Each side of a robot's shoulder has an open cheek that needs a lid, the same part left and right, so 3,000 a year. The cheek's machined face has the outline of two Ø98 lobes 100 mm apart, waisted to 82 mm between them. Measured from the first lobe's centre, M3 threads lie at 0 and 100 mm along, ±44.5 mm across. On one side a belt drive stands 9.5 mm above the face; on the other a greased cable loop rubs along the inside of the lid as the joint turns. The lid may rise 24 mm above the face, and must keep out anything thicker than 1 mm. Fitters take it off overhead.

Two identical lids per arm justify a mould, and ABS is tough enough for repeated removal. The rim lies flush with the cheek's edge.

A 5.5 mm skirt rises to a sloping shoulder and a flat top at 15.5 mm. The inside is then 12.5 mm high, 3 mm clear of the belt drive. The wall is 3 mm because the cable loop slides on it.

The four M3 screws sit in notches open to the rim, on 2 mm floors, so the heads stay inside the outline and a key reaches them straight on. Sides and notches have 2° of draft and there are no undercuts, so a plain two-plate mould makes it.

The model, in FreeCAD:

```python
"""Shoulder cover."""

import FreeCAD as App
import Part
from FreeCAD import Vector
from math import atan2, cos, degrees, radians, sin, tan

CLEAR = {2.5: 2.9, 3: 3.4, 4: 4.5, 5: 5.5, 6: 6.6, 8: 9}


def polar(r, angle):
    return r * cos(radians(angle)), r * sin(radians(angle))


def grid(us, vs):
    return [(u, v) for u in us for v in vs]


def both(v):
    return -v, v


CHEEK_LENGTH = 100
CHEEK_R = 49.5
CHEEK_WAIST = 41.5
CHEEK_BOSSES = grid((0, CHEEK_LENGTH), both(44.5))
COVER_WALL, COVER_DRAFT, COVER_ROUND = 2, 2, 6
SIDE_COVER_WALL = 3  # the harness loops slide on these covers
SHOULDER_COVER = (5.5, 15.5, 34)  # skirt, height, radius of the flat top


def arc(a, b, c, z):
    return Part.Arc(Vector(*a, z), Vector(*b, z), Vector(*c, z)).toShape()


def line(a, b, z):
    return Part.LineSegment(Vector(*a, z), Vector(*b, z)).toShape()


def oblong(u, v, way, between, width, z):
    """A slot along y from (u, v), toward +y or -y."""
    r = width / 2
    side = 1 if way > 0 else -1
    end = v + side * between
    return Part.Wire([
        arc((u - r, v), (u, v - side * r), (u + r, v), z),
        line((u + r, v), (u + r, end), z),
        arc((u + r, end), (u, end + side * r), (u - r, end), z),
        line((u - r, end), (u - r, v), z),
    ])


def cheek_outline(less, z):
    """Two lobes joined by hollow flanks."""
    half = CHEEK_LENGTH / 2
    flank = (half ** 2 + CHEEK_WAIST ** 2 - CHEEK_R ** 2) / (2 * (CHEEK_R - CHEEK_WAIST))
    r = CHEEK_R - less
    u, v = polar(r, degrees(atan2(CHEEK_WAIST + flank, half)))
    return Part.Wire([
        arc((u, v), (-r, 0), (u, -v), z),
        arc((u, -v), (half, less - CHEEK_WAIST), (CHEEK_LENGTH - u, -v), z),
        arc((CHEEK_LENGTH - u, -v), (CHEEK_LENGTH + r, 0), (CHEEK_LENGTH - u, v), z),
        arc((CHEEK_LENGTH - u, v), (half, CHEEK_WAIST - less), (u, v), z),
    ])


def crown_outline(r, z):
    return Part.Wire([
        arc((0, r), (-r, 0), (0, -r), z),
        line((0, -r), (CHEEK_LENGTH, -r), z),
        arc((CHEEK_LENGTH, -r), (CHEEK_LENGTH + r, 0), (CHEEK_LENGTH, r), z),
        line((CHEEK_LENGTH, r), (0, r), z),
    ])


def screw_notches(spots, d, floor, height, less):
    """Drafted notches for the screw heads, open toward the rim: (u, v, direction). A cover's hollow goes round them."""
    drop = height + 1 - floor + (floor + 2 if less else 0)
    wide = d + 2 * less + 2 * (height + 1 - floor) * tan(radians(COVER_DRAFT))
    narrow = wide - 2 * drop * tan(radians(COVER_DRAFT))
    notches = []
    for u, v, way in spots:
        upper = oblong(u, v, way, 16, wide, height + 1)
        lower = oblong(u, v, way, 16, narrow, height + 1 - drop)
        notches.append(Part.makeLoft([lower, upper], True, True))
    return notches


def shoulder_cover_skin(less=0):
    skirt, height, r = SHOULDER_COVER
    lean = tan(radians(COVER_DRAFT))
    low = -1 if less else 0
    skin = Part.makeLoft([
        cheek_outline(0.5 + less + low * lean, low),
        cheek_outline(0.5 + less + skirt * lean, skirt - less / 2),
        crown_outline(r - less / 3, height - less),
    ], True, True)
    rim = [e for e in skin.Edges if abs(e.CenterOfMass.z - (height - less)) < 0.01]
    skin = skin.makeFillet(COVER_ROUND - less, rim)
    spots = [(u, v, 90 * v / abs(v)) for u, v in CHEEK_BOSSES]
    for notch in screw_notches(spots, 6.4, COVER_WALL, height, less):
        skin = skin.cut(notch)
    return skin


wall = SIDE_COVER_WALL
holes = CHEEK_BOSSES
screw = 3
seat = COVER_WALL

part = shoulder_cover_skin(0).cut(shoulder_cover_skin(wall))
for u, v in holes:
    part = part.cut(Part.makeCylinder(CLEAR[screw] / 2, seat, Vector(u, v, 0)))

result = part
Part.show(result)
```
